Design the body of a chip-test socket for 125 °C, 500 a year; positions are in mm from the package's centre, heights from the face it stands on. M2.5 screws hold it from below at (±28.5, ±7.8); it houses a contact block, 44 x 38.6 up to height 6 and 42 x 28 up to 9, with M1.6 screws at (±9, ±16.7), and above that a nest plate on 3 mm springs at (±15, ±17.5), under keepers at height 11.3, y ±21.3. A frame slides down 13 mm to height 4 on 2.5 mm posts at (±30.8, ±23.6), against ten 6.4 mm springs at (±19.5, ±29.8) and (0 and ±9.5, ±28.3), and rises to M2 stop screws at (±19.6, ±23.3); its opening is 62 x 47 mm, less 7.2 mm eyes for those screws at (±19.6, ±24.9) and 4.2 mm sleeves round the posts; door links between x 25 and 29.1 on both sides turn on 2 mm pins at y ±19.2, height 16, each loaded with 56 N.

So many seats in one part call for a moulding, and PPS-GF40 bears 125 °C. Nearly everything is drawn up or down with 0.5 degrees of draft. The pivot holes lie across that direction, so they are drilled in a jig, as are the post and M1.6 holes.

The flange is 4 mm thick. It takes brass inserts for the board screws, grips the pressed posts and stops the frame. Hexagonal pockets beneath hold the stop screws' nuts.

The contact block enters from below, into a pocket of 44.8 x 39.4 mm. A shoulder at 6 mm stops its wide plate, and the narrow one passes through a window of 42.6 x 28.6 mm.

Each pivot pin is held on both sides of its links, by a lug on the side wall and an outer cheek, so it isn't a cantilever. Webs 3 mm thick tie the cheeks to the body.

Pegs 11 mm tall keep the long return springs upright.

CAD program (CadQuery, mm):

```python
"""Socket base."""

import math

import cadquery as cq

DRAFT = 0.5
SIDES = (1, -1)


def four(x, y):
    return [(x, y), (-x, y), (-x, -y), (x, -y)]


def row(count, pitch):
    return [round((i - (count - 1) / 2) * pitch, 3) for i in range(count)]


SOCKET_SCREWS = four(28.5, 7.8)
INSERT_D = 3.5
GUIDE = (42, 28)
GUIDE_T = 3
DOWEL_PRESS = 2.48
BLOCK_SCREWS = four(9, 16.7)
BODY, FLANGE_T, TOWER, HOLLOW, WALL_Z = (66.6, 66), 4, (50.8, 46.4), (44.8, 39.4), 13
SHOULDER_Z, DECK_Z = 2 * GUIDE_T, 3 * GUIDE_T
FLOAT_T = 1.5
FLOAT_TRAVEL = 0.8
FLOAT_Z = DECK_Z + FLOAT_TRAVEL
SEAT_Z = FLOAT_Z + FLOAT_T
FLOAT_SPRINGS = four(15, 17.5)
FLOAT_SPRING_D = 3
FLOAT_SPRING_Z = 7
KEEPER = (16, 3.6)
KEEPER_Y = 21.3
KEEPER_SCREW_X = 4.5
KEEPER_SEAT = 12.6
OPENING_X = 31
FRAME_PLAY = 0.3
POSTS = four(30.8, 23.6)
SLEEVE_R = 2.1
SPRINGS = four(19.5, 29.8) + [(x, s * 28.3) for x in row(3, 9.5) for s in SIDES]
SPRING_ROOM = 6.8
SPRING_Z = 1
STOPS = four(19.6, 23.3)
EYES = four(STOPS[0][0], 24.9)
EYE_R = 3.6
STOP_NUT_Z = 1.9
BASE_PIVOT = (19.2, 16)
PLATE_X = 25.5
SHEET_T = 1
SIDE_PLAY = 0.1
YOKE_T = 1.2
INNER_LINK_X = PLATE_X + SIDE_PLAY
YOKE_X = INNER_LINK_X + SHEET_T + SIDE_PLAY
OUTER_LINK_X = YOKE_X + YOKE_T + SIDE_PLAY
LINKS_END = OUTER_LINK_X + SHEET_T + SIDE_PLAY
PIN_HOLE = 2
LUG_X = (22.35, 25)


def level(z):
    return cq.Workplane("XY", origin=(0, 0, z))


def rounded(width, height, radius):
    return cq.Sketch().rect(width, height).vertices().fillet(radius)


pivot_y, pivot_z = BASE_PIVOT
lug_r, cheek_x = 2.5, OPENING_X - FRAME_PLAY

base = level(0).placeSketch(rounded(*BODY, 2)).extrude(FLANGE_T, taper=DRAFT)

# feet of the guide posts
base = base.copyWorkplane(level(0)).pushPoints(POSTS).circle(4).extrude(FLANGE_T, taper=DRAFT)

# tower, with wells for the frame's eyes
base = (
    base.copyWorkplane(level(FLANGE_T))
    .rect(*TOWER)
    .extrude(DECK_Z - FLANGE_T, taper=DRAFT)
    .copyWorkplane(level(FLANGE_T))
    .pushPoints(EYES)
    .circle(EYE_R + FRAME_PLAY)
    .cutBlind(DECK_Z - FLANGE_T, taper=-DRAFT)
)

# webs to the cheeks
base = (
    base.copyWorkplane(level(FLANGE_T))
    .pushPoints(four((LUG_X[1] + LINKS_END) / 2, pivot_y))
    .rect(LINKS_END - LUG_X[1] + 1, 3)
    .extrude(WALL_Z - FLANGE_T, taper=DRAFT)
)

# cheeks carry the pivots
near, far = pivot_y - 1.5 * lug_r, POSTS[0][1] - SLEEVE_R - FRAME_PLAY
base = (
    base.copyWorkplane(level(FLANGE_T))
    .pushPoints(four((LINKS_END + cheek_x) / 2, (near + far) / 2))
    .rect(cheek_x - LINKS_END, far - near)
    .extrude(pivot_z + lug_r - FLANGE_T, taper=DRAFT)
)

# side walls; each pivot's clip lies between wall and link
base = (
    base.copyWorkplane(level(DECK_Z))
    .pushPoints([(s * sum(LUG_X) / 2, 0) for s in SIDES])
    .rect(LUG_X[1] - LUG_X[0], 2 * (pivot_y + lug_r))
    .extrude(pivot_z + lug_r - DECK_Z, taper=DRAFT)
)

# they are low between their lugs
base = (
    base.copyWorkplane(level(pivot_z + lug_r))
    .rect(TOWER[0], 2 * (pivot_y - lug_r))
    .cutBlind(WALL_Z - pivot_z - lug_r, taper=DRAFT)
)
base = base.edges("|X and >Z").fillet(2)

# seats of the keepers
base = (
    base.copyWorkplane(level(DECK_Z))
    .pushPoints([(0, s * KEEPER_Y) for s in SIDES])
    .placeSketch(rounded(KEEPER_SEAT, KEEPER[1], 1))
    .extrude(SEAT_Z - DECK_Z, taper=DRAFT)
)

base = (
    base.copyWorkplane(level(0))
    .placeSketch(rounded(*HOLLOW, 3))
    .cutBlind(SHOULDER_Z, taper=DRAFT)
)

# pockets for the M2 nuts
base = (
    base.copyWorkplane(level(0))
    .pushPoints(STOPS)
    .polygon(6, 2 * 2.1 / math.cos(math.pi / 6))
    .cutBlind(STOP_NUT_Z, taper=DRAFT)
)

# window for the upper contact plate
base = (
    base.copyWorkplane(level(DECK_Z))
    .placeSketch(rounded(GUIDE[0] + 0.6, GUIDE[1] + 0.6, 2))
    .cutBlind(-GUIDE_T, taper=DRAFT)
)

base = (
    base.copyWorkplane(level(DECK_Z))
    .pushPoints(FLOAT_SPRINGS)
    .circle(FLOAT_SPRING_D / 2 + 0.2)
    .cutBlind(FLOAT_SPRING_Z - DECK_Z, taper=DRAFT)
)

# spring seats; the outer ones are open to the edge
base = (
    base.copyWorkplane(level(FLANGE_T))
    .pushPoints(four(SPRINGS[0][0], BODY[1] / 2))
    .slot2D(BODY[1] - 2 * SPRINGS[0][1] + SPRING_ROOM, SPRING_ROOM, 90)
    .cutBlind(SPRING_Z - FLANGE_T, taper=DRAFT)
    .copyWorkplane(level(FLANGE_T))
    .pushPoints(SPRINGS[4:])
    .circle(SPRING_ROOM / 2)
    .cutBlind(SPRING_Z - FLANGE_T, taper=DRAFT)
)

# spring pegs
base = base.copyWorkplane(level(SPRING_Z)).pushPoints(SPRINGS).circle(2.2).extrude(11, taper=1)

for places, d in (
    (SOCKET_SCREWS, INSERT_D),
    (STOPS, 2.1),
    (POSTS, DOWEL_PRESS),
    (BLOCK_SCREWS, 1.6),  # M1.6
):
    base = base.copyWorkplane(level(0)).pushPoints(places).circle(d / 2).cutThruAll()

base = (
    base.copyWorkplane(level(SEAT_Z))
    .pushPoints(four(KEEPER_SCREW_X, KEEPER_Y))
    .circle(1.6 / 2)  # M1.6
    .cutBlind(-5)
)

base = (
    base.copyWorkplane(cq.Workplane("YZ"))
    .pushPoints([(s * pivot_y, pivot_z) for s in SIDES])
    .circle(PIN_HOLE / 2)
    .cutThruAll()
)

result = base
```
